Two of these ears, one on each side, hinge the tiller's arm to its bracket: 600 a year. Use the hinge axis as datum, with the arm upright.

The arm is an 80 x 50 mm tube, 50 mm across the machine. It starts 55 mm above the axis and runs from 20 mm ahead to 60 mm behind it. The hinge turns on a 24 mm sleeve, between thrust washers whose inner faces are 61 mm apart. A fixed 10 mm bolt crosses 40 mm behind and 25 mm below the axis; it must stop the arm upright and again when folded 70 degrees rearward.

A fixed 12 mm proximity sensor looks sideways at the ear, 38.6 mm ahead and 10.4 mm below. It must be covered only when the arm is folded between 10 and 60 degrees.

Leaning on the grips puts 2.75 kN on the stop in each ear.

Hinge, end stops and switching cam can all be cut into one flat profile, so I laser it from 5 mm S355. Welded to the arm's sides, the pair measures 60 mm over its faces and floats 0.5 mm at each washer.

The hinge hole is 24.2 mm. Round it runs a curved slot, 10.6 mm wide at a radius of 47.2 mm; its ends meet the fixed bolt at 0 and 70 degrees. At 2.75 kN the slot's end sees 2,750 / (10 x 5) = 55 MPa.

The sensor sits 40 mm from the axis. A lobe of 50 mm radius spans 50 degrees and covers its centre from 10 to 60 degrees of fold. Elsewhere the plate stays inside the sensor's path.

The upper end laps the arm by 48 mm. On the 80 mm tube it is 60 mm wide near its top and 73 mm at the arm's lower end, which leaves from 10 mm down to 3.5 mm for a weld along each edge; at the lower end the weld fills the gap over the tube's rounded corner. The holes are lasered to size, so a 24 mm bar through both hinge holes and a 10 mm bar against the same end of both slots keep the plates in line while they are welded.

The part in CadQuery (millimetres):

```python
"""Tiller ear."""

from math import asin, atan2, cos, degrees, dist, radians, sin
import cadquery as cq

HINGE_SLEEVE_D = 24
TILLER_FOLD = 70
ARM_BACK = 20
ARM_FROM = 55
TILLER_EAR_T = 5
GAS_FOOT = (40, -25)
SENSOR_R = 40
SENSOR_AT = 195
DRIVE_ZONE = (10, 60)


def polar(radius, angle):
    return radius * cos(radians(angle)), radius * sin(radians(angle))


def outline(*circles):
    """The outline that runs anticlockwise round circles (x, y, r); r = 0 is a corner, r < 0 a hollow."""
    tangents = []
    for (x0, y0, r0), (x1, y1, r1) in zip(circles, circles[1:] + circles[:1]):
        out = degrees(atan2(y1 - y0, x1 - x0) - asin((r1 - r0) / dist((x0, y0), (x1, y1)))) - 90
        tangents.append([(x + polar(r, out)[0], y + polar(r, out)[1]) for x, y, r in ((x0, y0, r0), (x1, y1, r1))])
    profile = cq.Workplane("XY").moveTo(*tangents[0][0])
    for (_, b), (c, _), circle in zip(tangents, tangents[1:] + tangents[:1], circles[1:] + circles[:1]):
        profile = profile.lineTo(*b)
        if circle[2]:
            profile = profile.tangentArcPoint(c, relative=False)
    return profile.close()


radius, start = dist((0, 0), GAS_FOOT), degrees(atan2(GAS_FOOT[1], GAS_FOOT[0]))
spare = degrees(0.3 / radius)

ear = outline(
    (0, 0, 25),
    (*GAS_FOOT, 15),
    (*polar(radius, 0), 17),
    (ARM_BACK + 22, ARM_FROM + 40, 8),
    (ARM_BACK - 22, ARM_FROM + 40, 8),
).extrude(TILLER_EAR_T)

# this lobe covers the sensor in the driving zone
first, last = (SENSOR_AT + fold for fold in DRIVE_ZONE)
lobe = (
    cq.Workplane("XY")
    .lineTo(*polar(SENSOR_R + 10, first))
    .threePointArc(polar(SENSOR_R + 10, (first + last) / 2), polar(SENSOR_R + 10, last))
    .close()
    .extrude(TILLER_EAR_T)
)

hinge_hole = cq.Workplane("XY").circle((HINGE_SLEEVE_D + 0.2) / 2).extrude(TILLER_EAR_T)

# the slot's ends stop the tiller upright and folded
low, high = start + spare, start + TILLER_FOLD - spare
inner, outer = radius - 10.6 / 2, radius + 10.6 / 2
slot = (
    cq.Workplane("XY")
    .moveTo(*polar(outer, low))
    .threePointArc(polar(outer, (low + high) / 2), polar(outer, high))
    .tangentArcPoint(polar(inner, high), relative=False)
    .threePointArc(polar(inner, (low + high) / 2), polar(inner, low))
    .tangentArcPoint(polar(outer, low), relative=False)
    .close()
    .extrude(TILLER_EAR_T)
)

result = ear.union(lobe).cut(hinge_hole).cut(slot)
```
